Two jobs for one small part in a pole hinge: take the stainless M8 × 1.25 stud of the locking knob, and keep the swinging pole socket on its bearing.

The bearing is the hub of a slider in glass-filled nylon (PA6-GF30), 21 mm across; its end face is z = 0, and a 0.5 mm chamfer leaves that face 20 mm across. The hub has a 12.92 mm hole, 6.3 mm deep and countersunk to 13.6 mm, and the stud comes through it and ends at z 1.4. The socket turns on the hub. Its wall has a 21.35 mm hole and a recess, 27.6 mm across, whose floor lies at z −0.3 and whose outer face is at z 2. The socket must stay free to swing when the knob is tight, and nothing should stand out of its face.

The knob pulls with up to 2.5 kN towards the slider and is turned with 4 N m. Rain and wash water get in. Annual quantity 4,000.

A flange on a barrel does both jobs. The barrel, 13 mm across and 6 mm long, is knurled and pressed into the 12.92 mm hole, so it can't turn with the stud.

The flange is 27 mm across and 2 mm thick. It fills the socket's recess flush and overlaps the hole in the socket's wall by 2.8 mm all round. It sits on the hub's end and not on the socket, so 0.3 mm of play remains however hard the knob is turned. The flange presses on about 170 mm² of plastic: 2,500 / 170 = 15 MPa, which the slider's glass-filled nylon bears.

The thread runs through all 8 mm, because the stud reaches only 7.4 mm into it. Stainless 303 keeps the thread from rusting shut, and it is turned from bar in two holdings. The stud is stainless too, and such a pair can gall and seize under load, so the thread gets anti-seize grease before the knob goes in.

The model, in build123d:

```python
"""Hinge nut.

In the finished part z = 0 is the barrel's end, and the hub's end face (z = 0 in the brief) lies at z = 6.
NUT_Z, HUB_TOP and CHEEK_T are heights in the hinge, 15 more than in the brief.
"""

from build123d import *

BORE_CHAMFER = 0.3
CHEEK_T = 17
NUT_FLANGE_D = 27
NUT_FLANGE_T = 2
NUT_D = 13
NUT_Z = 9
STUD_D = 8


def turned(points, base=0):
    """Half section of a round piece, from (radius, height) points."""
    with BuildSketch(Plane.XZ) as section:
        with BuildLine():
            Polyline(*[(r, z - base) for r, z in points], close=True)
        make_face()
    return section.sketch


HUB_TOP = CHEEK_T - NUT_FLANGE_T


def nut_outline():
    """The hinge nut's outside, from its barrel's end to its flange's face."""
    barrel, flange = NUT_D / 2, NUT_FLANGE_D / 2
    return [(barrel - 0.5, NUT_Z), (barrel, NUT_Z + 0.5), (barrel, HUB_TOP), (flange - 0.2, HUB_TOP), (flange, HUB_TOP + 0.2), (flange, CHEEK_T)]


bore = STUD_D / 2
with BuildPart() as flanged:
    revolve(turned([*nut_outline(), (bore, CHEEK_T), (bore, NUT_Z + BORE_CHAMFER), (bore + BORE_CHAMFER, NUT_Z)], NUT_Z), Axis.Z)

result = flanged.part
```
